This piece joins a toy robot's hollow tin arm to its shoulder pivot. The same piece serves left and right: 60,000 a year.

Datum is the pivot's axis, y up, forearm toward −x. The arm's rim is a half circle of radius 7.7 above y = 0. Below, its rear edge runs through (7.7, 0), (7.6, −7), (6.6, −14.5), (3, −20.3) and (−3, −22.3), and its front edge through (−7.7, 0), (−7.8, −2.6), (−8.4, −5.2) and (−9.6, −7.2) into the forearm, which may stay open.

Four tabs of the arm, 2.2 wide and 0.22 thick, stand on the rim nearest to (−9, −2.5), (0, 9), (9, −2) and (7, −19). They fold inward over your far face, at most 0.5 mm from the rim's plane.

The pivot ends in a 3.2 mm hexagon, which is spread over your near face. It turns against 5 N mm of friction.

The plate has to carry a hexagon, give four tabs something to grip and stay thin. A flat stamping in 0.4 mm DC01 steel does that, pierced and blanked in one stroke. Being flat, it can be turned over for the other arm. At 5 N mm strength does not matter.

The outline follows the arm's rim round the shoulder and down the back of the elbow, so that the plate sits on the edge all along. In front it stops: everything forward of x = −1 and below y = −9 is cut away with a 2 mm inner corner, and the forearm stays open. What remains reaches all four tabs.

Each tab lies in a notch 2.4 mm wide, which gives 0.1 mm on either side and keeps the arm from shifting on the plate. The hexagonal hole is 3.24 mm across flats, so that the pivot's end slips in. Unspread, it could turn about 1.3° either way, which is 0.7 mm at the fist, so the spreading has to swell the hexagon until it fills the hole. This is done before the arm goes on, as the arm then covers the near face.

The part in build123d (millimetres):

```python
"""Shoulder plate."""

import math
from bisect import bisect
from functools import cache
from itertools import accumulate
from build123d import *

def bearing(start, end):
    return math.degrees(math.atan2(end[1] - start[1], end[0] - start[0]))


ARM_TIN = 0.25
SLOT_PLAY = 0.2
ARM_ROWS = [
    (-7.7, 0, 7.7, 0, 7.8),  # shoulder
    (-7.8, -2.6, 7.6, -7, 7.6),
    (-8.4, -5.2, 6.6, -14.5, 7.3),
    (-9.6, -7.2, 3, -20.3, 6.9),  # elbow, with a wide crook
    (-11.4, -8.6, -3, -22.3, 6.6),
    (-14, -9.4, -10.5, -20.2, 6.2),
    (-17, -9.3, -16, -17.9, 5.7),  # wrist
    (-20, -7.7, -19.6, -18.1, 6.9),
    (-23.2, -6.9, -23.2, -18.3, 7.7),  # fist
]
SHOULDER_DOME, FIST_DOME, ARM_FULL, ARM_SINK = 7.7, 6, 2.4, 1
SHOULDER_SHEET = 0.4
PLATE_ELBOW, PLATE_NOSE = (-1, -9), -10.5  # the plate leaves the forearm open, from this corner and this edge on
ARM_TABS, ARM_TAB_W = [(-9, -2.5), (0, 9), (9, -2), (7, -19)], 2.2  # each tab lies in a notch of the plate
SPIGOT_AF = 3.2


def blend(rows, count, along):
    """Rows at even steps, on curves that pass through the given ones without overshooting."""
    steps = [math.dist(along(a), along(b)) for a, b in zip(rows, rows[1:])]
    run = [0, *accumulate(steps)]
    rates = [[(v - u) / h for u, v in zip(a, b)] for a, b, h in zip(rows, rows[1:], steps)]
    slopes = [rates[0], *([2 * p * q / (p + q) if p * q > 0 else 0 for p, q in zip(a, b)] for a, b in zip(rates, rates[1:])), rates[-1]]
    out = []
    for s in (run[-1] * i / (count - 1) for i in range(count)):
        k = min(bisect(run, s), len(steps)) - 1
        t, h = (s - run[k]) / steps[k], steps[k]
        weights = ((1 + 2 * t) * (1 - t) ** 2, t * t * (3 - 2 * t), t * (1 - t) ** 2 * h, t * t * (t - 1) * h)
        out.append([sum(w * v for w, v in zip(weights, column)) for column in zip(rows[k], rows[k + 1], slopes[k], slopes[k + 1])])
    return out


def evenly(points, count):
    """count + 1 points at even steps along a fine polyline."""
    run = [0, *accumulate(math.dist(a, b) for a, b in zip(points, points[1:]))]
    out = []
    for s in (run[-1] * k / count for k in range(count + 1)):
        i = min(bisect(run, s), len(points) - 1) - 1
        out.append(tuple(a + (b - a) * (s - run[i]) / (run[i + 1] - run[i]) for a, b in zip(points[i], points[i + 1])))
    return out


def arch(full, count=160):
    """Half a unit oval from (1, 0) to (-1, 0); full is 2 for an ellipse, and larger for a squarer one."""
    ways = [(math.cos(math.pi * k / count), abs(math.sin(math.pi * k / count))) for k in range(count + 1)]
    return [(c * (r := (abs(c) ** full + s ** full) ** (-1 / full)), s * r) for c, s in ways]


def section(points):
    """A smooth line through the points, closed by a straight one."""
    return Wire([Edge.make_spline(points, parameters=list(range(len(points)))), Edge.make_line(points[-1], points[0])])


def hexagon(across_flats):
    with BuildSketch() as hexagonal:
        RegularPolygon(across_flats / 2, 6, major_radius=False)
    return hexagonal.sketch


@cache
def arm_form(wall):
    """The solid within the left arm's outside, or its inside, from the rim up."""
    rows = blend(ARM_ROWS, 26, lambda r: ((r[0] + r[2]) / 2, (r[1] + r[3]) / 2))
    rungs = []
    for k, row in enumerate(rows):
        before, after = rows[max(k - 1, 0)], rows[min(k + 1, len(rows) - 1)]
        inner, outer = Vector(row[:2]), Vector(row[2:4])
        across = (outer - inner).normalized()
        slant = [abs(across.cross((Vector(after[i:i + 2]) - Vector(before[i:i + 2])).normalized()).Z) for i in (0, 2)]
        rise = (after[4] - before[4]) / (sum(math.dist(after[i:i + 2], before[i:i + 2]) for i in (0, 2)) / 2)
        rungs.append((inner + across * wall / slant[0], outer - across * wall / slant[1], row[4] + ARM_SINK - wall * math.hypot(1, rise)))

    def dome(rung, length, way):
        inner, outer, depth = rung
        middle, half = (inner + outer) / 2, (outer - inner) / 2
        ahead = Vector(half.Y, -half.X).normalized() * way * (length - wall)
        return [(middle + ahead * v - half * u, middle + ahead * v + half * u, depth * u) for u, v in evenly(arch(ARM_FULL if way > 0 else 2)[:77], 9)[1:]]

    sections = []
    for inner, outer, depth in [*dome(rungs[0], SHOULDER_DOME, -1)[::-1], *rungs, *dome(rungs[-1], FIST_DOME, 1)]:
        middle, half = (inner + outer) / 2, (outer - inner) / 2
        sections.append(section([middle + half * u + Vector(0, 0, depth * v - ARM_SINK) for u, v in evenly(arch(ARM_FULL), 16)]))
    return Solid.make_loft(sections).split(Plane.XY, keep=Keep.TOP)


@cache
def arm_rim(wall):
    """The outline of the arm at its rim."""
    return arm_form(wall).faces().sort_by(Axis.Z)[0]


def arm_tab_roots():
    """The middle of the rim at each tab, and the way inward from there."""
    for place in ARM_TABS:
        outside = Vertex(*place, 0)
        rim = arm_rim(ARM_TIN / 2).closest_points(outside)[0]
        yield rim, (rim - Vector(outside)).normalized()


with BuildPart() as plate:
    with BuildSketch():
        add(arm_rim(0))
        with Locations(PLATE_ELBOW):
            RectangleRounded(40, 30, 2, align=(Align.MAX, Align.MAX), mode=Mode.SUBTRACT)
        with Locations((PLATE_NOSE, 0)):
            Rectangle(40, 30, align=(Align.MAX, Align.MAX), mode=Mode.SUBTRACT)
        with Locations(*(Location(rim + inward * SLOT_PLAY, bearing((0, 0), (inward.X, inward.Y))) for rim, inward in arm_tab_roots())):
            Rectangle(2, ARM_TAB_W + SLOT_PLAY, align=(Align.MAX, Align.CENTER), mode=Mode.SUBTRACT)
        add(hexagon(SPIGOT_AF + 0.04), mode=Mode.SUBTRACT)
    extrude(amount=SHOULDER_SHEET, dir=(0, 0, 1))

result = plate.part
```
